Design the removable end cover of a drive bay on a machine pedestal. Behind it a sealed 2 kW servo motor stands between 114 and 304 mm above the floor and gives off up to 200 W. The bay is open to the inside of the pedestal, a steel shell with about 1 m² of outer wall.

- All heights are from the floor, widths from the bay's middle.
- The bay is 220 mm wide, between two 10 mm cheeks. Their ends have M5 threads at ±115 mm, at heights of 60, 280 and 490 mm.
- The floor plate's top is at 25 mm, and a lid overhangs at 535 mm.
- The cover is painted. An M6 earth stud stands on the inner face of one cheek, at 68 mm.
- The cover carries the machine's main connector, with 400 V in it, centred at 68 mm. Its body is 132 × 42 mm and its flange has M5 screws at ±78 and ±18 mm.
- The cover comes off for work on the drive.
- Indoors, dusty. 60 a year.

Nothing loads this cover but the connector, so it is a flat 3 mm sheet of S235, cut complete by the laser.

It measures 244 × 501 mm. That covers both cheeks with 2 mm over on each side, stays 8 mm off the floor plate and ends 1 mm under the lid, so it pulls straight out once six M5 screws are undone.

A 136 × 46 mm opening at 68 mm height clears the connector's body by 2 mm all round, with four 5.5 mm holes for its flange.

The cover has an earth point of its own. Paint lies under its six mounting screws, and they are out when it is off, so with them alone a fault in the connector could make it live. A 6.6 mm hole, 90 mm from the middle on the earth stud's side and 120 mm high, takes an M6 screw with a lock nut. They clamp the lug of a 4 mm² earth lead to the inner face, where a spot 16 mm across is masked from the paint. The lead runs from there to the stud, long enough to lay the cover aside.

Most of the motor's heat leaves through the pedestal's steel: at about 10 W/m²K, its 1 m² of wall sheds 200 W when it is 20 K warmer than the room. The cover adds eight level slots, 8 mm high and 138 mm long, at 22 mm pitch from 160 to 314 mm, in front of the motor and just above it. Together they open about 8,700 mm², but without a fan they let out only 10 to 15 W when the air inside is 20 K warmer than the room. The air round the motor gets warmer than the steel, so at a steady 200 W it passes 40 °C even in a room at 20 °C, and the motor's load must then come down as its maker's data say. They also let dust in, which is acceptable because the motor is sealed.

CAD program (FreeCAD, mm):

```python
"""Bay cover."""

import FreeCAD as App
import Part
from FreeCAD import Vector

FLOOR_T = 25
WALL = 10
SHELL_TOP = 535
BAY_W = 220
LID_T = 3
CONNECTOR_Z = 68
CLEAR = {5: 5.5, 6: 6.6, 8: 9, 10: 11, 12: 13.5, 16: 17.5, 20: 22}
X = Vector(1, 0, 0)


def both(v, about=0):
    return about - v, about + v


def drill(d, points):
    return [Part.makeCylinder(d / 2, LID_T, p, X) for p in points]


def slot(width, center, length):
    """A slot along y, length between its centres."""
    r, h = width / 2, length / 2
    a, b = center + Vector(0, -h, -r), center + Vector(0, h, -r)
    c, d = center + Vector(0, h, r), center + Vector(0, -h, r)
    wire = Part.Wire([
        Part.LineSegment(a, b).toShape(),
        Part.Arc(b, center + Vector(0, h + r, 0), c).toShape(),
        Part.LineSegment(c, d).toShape(),
        Part.Arc(d, center + Vector(0, -h - r, 0), a).toShape(),
    ])
    return Part.Face(wire).extrude(X * LID_T)


def plate(ys, zs, thickness, radius):
    box = Part.makeBox(thickness, ys[1] - ys[0], zs[1] - zs[0], Vector(0, ys[0], zs[0]))
    return box.makeFillet(radius, [e for e in box.Edges if e.BoundBox.XLength > thickness / 2])


BAY_SCREW_Z = (60, 280, 490)
BAY_SCREWS = [Vector(0, y, z) for y in both((BAY_W + WALL) / 2) for z in BAY_SCREW_Z]
CONNECTOR_SCREWS = [Vector(0, y, z) for y in both(78) for z in both(18, CONNECTOR_Z)]
COVER_EARTH = Vector(0, 90, 120)  # on the earth stud's side; the inner face stays bare round it, 16 across


def make_bay_cover():
    cover = plate(both(BAY_W / 2 + WALL + 2), (FLOOR_T + 8, SHELL_TOP - 1), LID_T, 3)
    cuts = drill(CLEAR[5], BAY_SCREWS)
    cuts.append(plate(both(68), both(23, CONNECTOR_Z), LID_T, 3))
    cuts += drill(CLEAR[5], CONNECTOR_SCREWS)
    cuts += drill(CLEAR[6], [COVER_EARTH])
    for k in range(8):  # vents
        cuts.append(slot(8, Vector(0, 0, 160 + 22 * k), 130))
    return cover.cut(cuts)


result = make_bay_cover()
Part.show(result)
```
